The centre burner of a propane hob needs a body that holds its injector, gas line, electrode and crown. 4,000 a year. Datum: burner axis on the tray; y rearward, angles from x.

- Tray: M4 clearance holes at (±9.5, 0), 4.3 mm locating holes at (0, -32) and (0, 17).
- Top plate: underside 43 mm up, with a 50 mm central hole and M4 screws at y ±54.
- Gas: 6 mm tube with an M10 x 1 compression nut and olive, from the front; port face at y -38, axis 16 mm up.
- Injector: M6 x 0.75, upright on the axis, seat 26 mm up, open to air all round.
- Crown: loose, about 250 °C; three legs 2.7 mm thick, at 0, 120 and 240 degrees, stand 43 mm up, reaching 24 mm out.
- Electrode: 6 mm body, 65.7 mm out at 150 degrees; its 1.5 mm collar is trapped under the top plate. Spark current returns through this part.

So many features at fixed heights, in a metal that carries the spark current, point to one aluminium die casting, in A380 with walls of about 2.5 mm and draft.

The body is an open cup with a 44 mm bore, which leaves air all round the injector. Its rim passes through the top plate's hole with about half a millimetre of play, and three notches in it key the crown's legs.

Two feet take the tray screws, and two 4 mm pegs set the cup's position and angle before they are tightened. Ears reach out to the top plate's screws. The electrode's ear is 1.5 mm lower, to make room for the collar.

Gas runs through a ridge across the cup's floor. Only what must seal, screw or fit closely is machined: the port with its 60 degree cone, a 4.5 mm passage to the axis, the injector's thread, the M4 threads and the electrode's hole.

The model, in CadQuery:

```python
"""Wok cup."""

from math import radians, tan
import cadquery as cq

HOB_T = 1
SEAT_Z = 14
TRAY_Z = -30
BURNERS = {
    "Small": dict(crown=23, bore=14, screws=21, throat=4.5, seat=40, slots=20, jet=0.55, gate=4),
    "Medium": dict(crown=33, bore=17, screws=28, throat=5.5, seat=48, slots=30, jet=0.65, gate=4),
    "Large": dict(crown=47, bore=22, screws=38, throat=7.5, seat=62, slots=42, jet=0.9, gate=6),
    "Wok": dict(crown=61, bore=22, screws=54, throat=8.5, seat=80, slots=54, jet=0.95, gate=9),
}
CAST_WALL = 2.4
GATE_H, CUP_GATE = 2.4, 5  # gate pads of the die castings
CUP_H, CUP_FOOT, CUP_FEET, CUP_RING, CUP_PAD = SEAT_Z - HOB_T - TRAY_Z, 8, 9.5, 2.5, 1.5
PEG_D = 4
PEG_L = 2.5
PORT_Y, PORT_Z, JET_Z = -38, 16, 26
PORT_THREAD, PORT_CONE, PORT_SEAT, PASSAGE_D, PASSAGE_L = 9, 11, 15, 4.5, 40  # M10 x 1 compression port for 6 mm tube
OLIVE_D, OLIVE_ANGLE, OLIVE_Z = 8, 60, PORT_CONE + 0.3  # the cone that closes the olive
OLIVE_TIP = OLIVE_Z + OLIVE_D / 2 / tan(radians(OLIVE_ANGLE / 2))
JET_THREAD = 7.5
SPARK_GAP, SPARK_ANGLE, ELECTRODE_HOLE = 3.7, 150, 6.2
TUBE_D = 6


def turned(points, rounds=()):
    """A body of revolution about z through points (r, z); rounds: (index of a corner, radius)."""
    section = cq.Sketch().polygon(points + points[:1])
    for corner, radius in rounds:
        r, z = points[corner]
        section = section.reset().vertices(cq.selectors.NearestToPointSelector((r, z, 0))).fillet(radius)
    return cq.Workplane("XZ").placeSketch(section.reset()).revolve(360, (0, 0, 0), (0, 1, 0))


def drilled(d, depth):
    """The room that a 118 degree drill leaves under z = 0."""
    return turned([(0, 0), (d / 2, 0), (d / 2, -depth), (0, -depth - 0.3 * d)])


def electrode_reach(kind):
    return BURNERS[kind]["crown"] + SPARK_GAP + 1


def cup_pegs(kind):
    return [(0, PORT_Y + 6), (0, BURNERS[kind]["bore"] - 5)]


def gas_port():
    """The room of a compression port under z = 0."""
    return (
        cq.Workplane("XY").circle(5).extrude(-PORT_THREAD)
        .union(drilled(9, PORT_CONE))
        .union(drilled(TUBE_D + 0.1, PORT_SEAT))
        .union(turned([(0, 0), (OLIVE_D / 2, 0), (OLIVE_D / 2, -OLIVE_Z), (0, -OLIVE_TIP)]))
    )


PORT = cq.Location(cq.Plane(origin=(0, PORT_Y, PORT_Z), xDir=(1, 0, 0), normal=(0, -1, 0)))


def gate_pad(y, z, wide):
    """The flat at the back of a die casting where its gate is trimmed; it hangs under the parting at z."""
    return cq.Workplane("XY", origin=(0, y + 0.2 - 2, z - GATE_H)).box(wide, 2, GATE_H, centered=(True, False, False))


def port_core():
    """The lead that the die's slide cores in a cup's gas boss."""
    return turned([(0, 0), (4.1, 0), (3.7, -10), (2.8, -11), (2.6, -14), (2, -15), (1.7, -30), (0, -30)])


def cones(points, z, r1, r2, height):
    """Upright cones that stand on z at points (x, y)."""
    cone = cq.Solid.makeCone(r1, r2, height)
    return cq.Workplane("XY", origin=(0, 0, z)).pushPoints(points).eachpoint(lambda loc: cone.moved(loc))


def cup_casting(kind):
    bore, screws = BURNERS[kind]["bore"], BURNERS[kind]["screws"]
    parting, floor, outer = CUP_H - CUP_PAD, CUP_FOOT + CAST_WALL, bore + CUP_RING

    ridge_h = PORT_Z + 5.6 - floor
    ridge = (  # carries the gas passage to the injector
        cq.Workplane("XZ", origin=(0, 0, floor - 1 + ridge_h / 2))
        .placeSketch(cq.Sketch().trapezoid(10, ridge_h, 87).vertices(">Y").fillet(4).reset())
        .extrude(bore)
    )
    room = (
        turned([(0, floor), (bore - 1.2, floor), (bore, CUP_H + CUP_RING), (0, CUP_H + CUP_RING)], [(1, 2)])
        .cut(ridge)
        .cut(cones([(0, 0)], floor - 1, 6, 5.3, JET_Z - floor + 1))
    )
    room = room.edges().filter(lambda e: e.BoundingBox().zmax < JET_Z - 1).fillet(1)

    cup = cq.Workplane("XY")
    for angle, reach, r in ((90, screws, 4.5), (270, screws, 4.5), (SPARK_ANGLE, electrode_reach(kind), 5.5)):  # ears
        ear = (
            cq.Sketch()
            .polygon([(bore - 2, -r - 1.5), (reach + r, -r), (reach + r, r), (bore - 2, r + 1.5), (bore - 2, -r - 1.5)])
            .vertices(">X")
            .fillet(3)
            .reset()
        )
        cup = cup.union(
            cq.Workplane("XY", origin=(0, 0, parting))
            .transformed(rotate=(0, 0, angle))
            .placeSketch(ear)
            .extrude(-8, taper=2)
        )
    notches = (  # notches that key the crown
        cq.Workplane("XY", origin=(0, 0, CUP_H))
        .polarArray(bore, 0, 360, 3)
        .rect(8, CAST_WALL + 0.8)
        .extrude(CUP_RING)
    )
    return (
        cup.intersect(turned([(0, parting - 6), (100, parting - 3.5), (100, parting), (0, parting)]))
        .union(gate_pad(screws + 4.5, parting, CUP_GATE))
        .union(cones([(0, -screws), (0, screws)], parting, 4, 3.8, CUP_PAD))
        .union(turned([(0, CUP_FOOT), (outer - 1, CUP_FOOT), (outer, parting), (outer - 0.2, CUP_H + CUP_RING), (0, CUP_H + CUP_RING)], [(1, 2)]))
        .union(cq.Workplane(obj=cq.Solid.makeCone(7.2, 7.9, -PORT_Y - bore + 3, cq.Vector(0, PORT_Y, PORT_Z), cq.Vector(0, 1, 0))))
        .union(cones([(-CUP_FEET, 0), (CUP_FEET, 0)], 0, 3.7, 4, CUP_FOOT + 1.5))
        .union(cones(cup_pegs(kind), -PEG_L, PEG_D / 2 - 0.1, PEG_D / 2 + 0.4, PEG_L + CUP_FOOT + 1.5))
        .cut(room)
        .cut(cones([(0, 0)], PORT_Z, 1.9, 2.3, JET_Z - PORT_Z))
        .cut(cq.Workplane(obj=port_core().val().moved(PORT)))
        .cut(notches)
    )


kind = "Wok"
screws = BURNERS[kind]["screws"]

result = (
    cup_casting(kind)
    .cut(cq.Workplane(obj=gas_port().val().moved(PORT)))
    .cut(cq.Workplane(obj=drilled(PASSAGE_D, PASSAGE_L).val().moved(PORT)))
    .cut(drilled(5.25, JET_Z - PORT_Z).translate((0, 0, JET_Z)))
    .cut(cq.Workplane("XY", origin=(0, 0, JET_Z)).circle(3).extrude(-JET_THREAD - 1.2))
    .cut(cq.Workplane("XY", origin=(0, 0, CUP_H)).pushPoints([(0, -screws), (0, screws)]).circle(2).extrude(-10))
    .cut(cq.Workplane("XY").pushPoints([(-CUP_FEET, 0), (CUP_FEET, 0)]).circle(2).extrude(CUP_FOOT + CAST_WALL + 1))
    .cut(
        cq.Workplane("XY")
        .transformed(rotate=(0, 0, SPARK_ANGLE))
        .center(electrode_reach(kind), 0)
        .circle(ELECTRODE_HOLE / 2)
        .extrude(CUP_H)
    )
)
```
